Two upright 40 × 40 mm square tubes inside a driverless tow tractor carry its sensor mast, and this part joins the lower end of one tube to the steel floor. The floor has four M12 threads on a 78 mm square centred under the tube, and each screw clamps through a thick washer, 13 × 30 × 6 mm. A person pushing one corner of the mast's top with 300 N brings up to 550 N m, fore and aft, to one foot. The mast must also line up with a separately built body, so the foot has to shift 3 mm in any direction before it is tightened. The place is sheltered but damp; 200 are needed a year.

The foot has to spread a 550 N m moment to four screws and still slide during assembly. A flat S235 plate does both. It is laser cut, needs no machining and is welded to the tube.

The four holes are 19 mm, which gives an M12 screw 3.5 mm of float each way. With the foot fully shifted, the hole's far edge lies 9.5 + 3.5 + 0.5 = 13.5 mm from the washer's centre, so the 15 mm radius washer still covers it.

The moment puts 550 / 0.078 = 7050 N on one pair of screws, 19 mm outside the tube's face, or 22.5 mm with the foot fully shifted. Over the 114 mm width, 8 mm of thickness then gives 7050 × 22.5 / 1216 = 130 MPa. The plate is 114 mm square, which leaves 8.5 mm of steel outside each hole.

The model, in build123d:

```python
"""Post foot."""

from build123d import *

SKIN = 2
POST_FOOT = 114
POST_FOOT_T = 8
POST_BOLTS = 78
FLOAT = {6: 13, 8: 16, 12: 19, 16: 24}  # holes between weldments: 3.5 to 4 of float each way


def grid(place, wide, high=0):
    """Two places `wide` apart, or four on a rectangle."""
    return [place * Pos(u * wide / 2, v * high / 2) for v in ((1, -1) if high else (0,)) for u in (1, -1)]


def drill(places, d, reach=2 * SKIN):
    """Plain holes that run `reach` to both sides of each place."""
    with Locations(*places):
        Cylinder(d / 2, 2 * reach, mode=Mode.SUBTRACT)


def pad(size, low, high, radius, centre=(0, 0), mode=Mode.ADD):
    with BuildSketch(Plane.XY.offset(low)) as outline:
        with Locations(centre):
            RectangleRounded(*size, radius)
    extrude(outline.sketch, amount=high - low, mode=mode)


with BuildPart() as foot:
    pad((POST_FOOT, POST_FOOT), 0, POST_FOOT_T, 8)
    drill(grid(Location(), POST_BOLTS, POST_BOLTS), FLOAT[12], POST_FOOT_T)

result = foot.part
```
